The electrics box of a welding machine is open at top and front and needs closing against spatter, dust and fingers. Its body is 109 mm wide; from the deck it stands on, its walls end 70 mm up, and its front lip lies 123 mm ahead of the rear face. M3 nuts sit 8.5 mm in from each side, two in the front lip at 7 mm up and two in a top lip 7 mm ahead of the rear face; an upright stands hard against the left side, the space above is clear to 76 mm and, over the top lip's nuts, open upwards for a screwdriver, and a technician must be able to draw the part off forwards. It has to be earthed through its screws, and 2,000 are made a year.

Top and front are the two open sides, so one L-shaped sheet with a single fold closes both. It slides off forwards once four M3 screws are out, and the wiring stays on the body.

The sheet is 1 mm DC01. It rests on the walls and lips, so the finished box is 71 mm high and 124 mm deep. The left edge stops 0.3 mm short of the upright and the lower edge 0.3 mm above the deck, so neither rubs as the cover goes on.

There are no vents, since spatter and grinding dust would enter from above. The screw holes are 3.4 mm, which takes up small errors in the fold. The powder coat insulates, so toothed washers on bare patches under the screw heads make the earth contact.

The model, in build123d:

```python
"""Box cover."""

from build123d import *

CLEAR = {3: 3.4, 4: 4.5, 5: 5.5, 6: 6.6}
UPRIGHT_X = 81
SEAM = 0.3
BOX_LEFT, BOX_RIGHT, BOX_FRONT, BOX_REAR, BOX_H = -UPRIGHT_X, 28, -19, 105, 71
THIN = 1
THIN_R = 1
THIN_BEND = THIN + THIN_R
COVER_SCREW_X, COVER_SCREW_IN = (BOX_LEFT + 8.5, BOX_RIGHT - 8.5), 7
LOW = Align.CENTER, Align.CENTER, Align.MIN
CUT = Mode.SUBTRACT
Y = Vector(0, 1, 0)
Z = Vector(0, 0, 1)


def facing(origin, z_dir, x_dir=None):
    return Plane(origin, x_dir=x_dir, z_dir=z_dir).location


def block(xs, ys, zs, mode=Mode.ADD):
    """A box between two values on each axis."""
    with Locations(tuple(sum(v) / 2 for v in (xs, ys, zs))):
        Box(*(abs(v[1] - v[0]) for v in (xs, ys, zs)), mode=mode)


def peg(d, start, way, length, mode=Mode.ADD):
    """A cylinder from a point along any direction; with CUT, a hole."""
    with Locations(facing(start, way)):
        Cylinder(d / 2, length, align=LOW, mode=mode)


def fold(start, end, first, second, thickness, radius):
    """A right-angled bend about the line from start to end, between the directions first and second."""
    along = Vector(end) - Vector(start)
    with BuildSketch(Plane(start, x_dir=first, z_dir=first.cross(second)), mode=Mode.PRIVATE) as arc:
        Circle(radius + thickness)
        Circle(radius, mode=CUT)
        Rectangle(2 * (radius + thickness), 2 * (radius + thickness), align=Align.MIN, mode=Mode.INTERSECT)
    extrude(arc.sketch, along.length, dir=along.normalized())


y, z = BOX_FRONT + THIN_BEND, BOX_H - THIN_BEND
with BuildPart() as cover:
    block((BOX_LEFT + SEAM, BOX_RIGHT), (y, BOX_REAR), (BOX_H - THIN, BOX_H))
    fold((BOX_LEFT + SEAM, y, z), (BOX_RIGHT, y, z), Z, -Y, THIN, THIN_R)
    block((BOX_LEFT + SEAM, BOX_RIGHT), (BOX_FRONT, BOX_FRONT + THIN), (SEAM, z))
    fillet(cover.edges().filter_by(Axis.Z).group_by(Axis.Y)[-1], 1)
    for x in COVER_SCREW_X:
        peg(CLEAR[3], (x, BOX_FRONT, COVER_SCREW_IN), Y, THIN, CUT)
        peg(CLEAR[3], (x, BOX_REAR - COVER_SCREW_IN, BOX_H), -Z, THIN, CUT)

result = cover.part
```
